- Holds a clear pane above an upward-looking camera in the middle of a warehouse robot's turntable.
- Stands on the flat floor of a plastic bowl, which has a 60 mm opening.
- The pane is 100 mm across and 3 thick, and lies on top.
- Through the opening, the camera's lens rises 14 mm above the bowl's floor. Its ring of lamps is 51 mm across.
- The camera's four M3 threads stand on a 60 mm square, under the bowl.
- The pane must not touch the lens. Dust falls from above.
- Weight of the pane only, plus screw clamping.
- 1,500 a year.

The ring is a spacer that also seals the pane's edge, so it needs flat faces and a closed wall. It is cut from 20 mm acetal sheet, which gives both faces without turning and needs no paint.

A height of 20 mm holds the pane 6 mm above the lens. The 68 mm bore leaves the 51 mm ring of lamps clear by 8.5 mm all round. The outside matches the pane at 100 mm.

Four 3.4 mm holes on the 60 mm square let long M3 screws pass through pane, ring and bowl into the camera, so one set of screws holds the whole stack. The holes lie 42.4 mm from the centre, near the middle of the 16 mm wall, with about 6 mm of acetal on either side.

The model, in build123d:

```python
"""Window ring."""

from build123d import *

CLEARANCE = {3: 3.4, 4: 4.5, 5: 5.5, 6: 6.6, 8: 9, 10: 11}
SIDES = (1, -1)
CAMERA_PANE_D = 100
PANE_RING_BORE = 68
PANE_RING_H = 20
CAMERA_PITCH = 60
CUT = Mode.SUBTRACT
STANDING = (Align.CENTER, Align.CENTER, Align.MIN)
MIDDLE = [(0, 0)]


def square_of(pitch):
    return [(a * pitch / 2, b * pitch / 2) for a in SIDES for b in SIDES]


def rounds(d, z0, z1, at=MIDDLE, mode=Mode.ADD):
    with Locations(*at), Locations((0, 0, z0)):
        Cylinder(d / 2, z1 - z0, align=STANDING, mode=mode)


def holes(d, z0, z1, at=MIDDLE):
    rounds(d, z0, z1, at, CUT)


with BuildPart() as ring:
    rounds(CAMERA_PANE_D, 0, PANE_RING_H)
    holes(PANE_RING_BORE, 0, PANE_RING_H)
    holes(CLEARANCE[3], 0, PANE_RING_H, square_of(CAMERA_PITCH))

result = ring.part
```
